Four thin battery wires drop through a window in a 1.52 mm aluminium lid and must not chafe on its edge. Their plug, 12.4 x 5.5 mm, goes through first, so your part has to be fitted round wires that are already in place.

Measure from the window's rear inner corner. The inner edge runs 18 mm forward, the rear edge 57 mm outward, and the front edge slants so that only 2 mm of depth is left at the far end. Corners have 0.8 mm radii. Film under the window has a slot for the plug, from 1.8 to 9.3 mm outward and 0.7 to 14.7 mm forward; the rest of the film can carry you. The wires are 1.1 mm thick and stand in a row 5.3 mm long, fore and aft, centred 5.5 mm outward and 10.5 mm forward. The rover shakes in use. We need five a year.

A soft plug that fills the window's inner end does the job, as the metal edges then locate it. I cut it from 1.5 mm EPDM, which lies level with the lid, and follow the window's outline with 0.1 mm of play. It reaches 11.5 mm outward from the inner edge, past the whole slot in the film, so it covers that hole and has film on every side to be taped to.

The wires lie in a slit of 1.5 x 6.5 mm, which takes the row of 5.3 mm without pinching. From there a 0.3 mm split runs to the rear edge. The rubber is opened there, slipped over the wires edgewise and pressed into the window, onto its tape. No metal backs its outer end, as the window runs on there, so it is the tape on the film that keeps the split at 0.3 mm, too narrow for a 1.1 mm wire. A laser cuts outline, slit and split in one go.

CAD program (CadQuery, mm):

```python
"""Lead guard. Fills the inner end of the left rear top window once the plug has gone through; the wires slip in edgewise from its rear edge.

The origin is the middle of the lid, with outward -x and forward -y: the window's rear inner corner lies at x = -5, y = 26.5. The guard's underside, on the film, is z = 0.
"""

import cadquery as cq

BODY_D = 66
WALL_Y = BODY_D / 2
TOP_WINDOW_R = 0.8
TOP_PAIRS = [
    [(5, 8.5), (62, 24.5), (62, 26.5), (5, 26.5)],
    [(10, -2.5), (45, -2.5), (45, 9.5), (10, -0.7)],
    [(9, -7.5), (17, -16), (17, -7.5)],
    [(5, -13), (5, -26.5), (18, -26.5)],
]
LEAD_X = -10.5
GUARD_L, GUARD_T, GUARD_PLAY = 11.5, 1.5, 0.1  # rubber in the window's end keeps the balance lead off the metal
GUARD_SLIT_Y, GUARD_SLIT, SPLIT = 16, (1.5, 6.5), 0.3  # the guard is split, and goes round its leads from the side

window_end = (
    cq.Workplane("XY")
    .box(GUARD_L, WALL_Y, GUARD_T, centered=False)
    .translate((-TOP_PAIRS[0][0][0] - GUARD_L, 0, 0))
)
slit = (
    cq.Workplane("XY", origin=(LEAD_X, GUARD_SLIT_Y, 0))
    .slot2D(GUARD_SLIT[1], GUARD_SLIT[0], 90)
    .extrude(GUARD_T)
)
split = (
    cq.Workplane("XY", origin=(LEAD_X, GUARD_SLIT_Y, 0))
    .box(SPLIT, WALL_Y, GUARD_T, centered=(True, False, False))
)

guard = (
    cq.Workplane("XY")
    .polyline([(-x, y) for x, y in reversed(TOP_PAIRS[0])])
    .close()
    .offset2D(-GUARD_PLAY, "intersection")
    .extrude(GUARD_T)
    .intersect(window_end)
    .edges("|Z")
    .fillet(TOP_WINDOW_R)
    .cut(slit)
    .cut(split)
)

result = guard
```
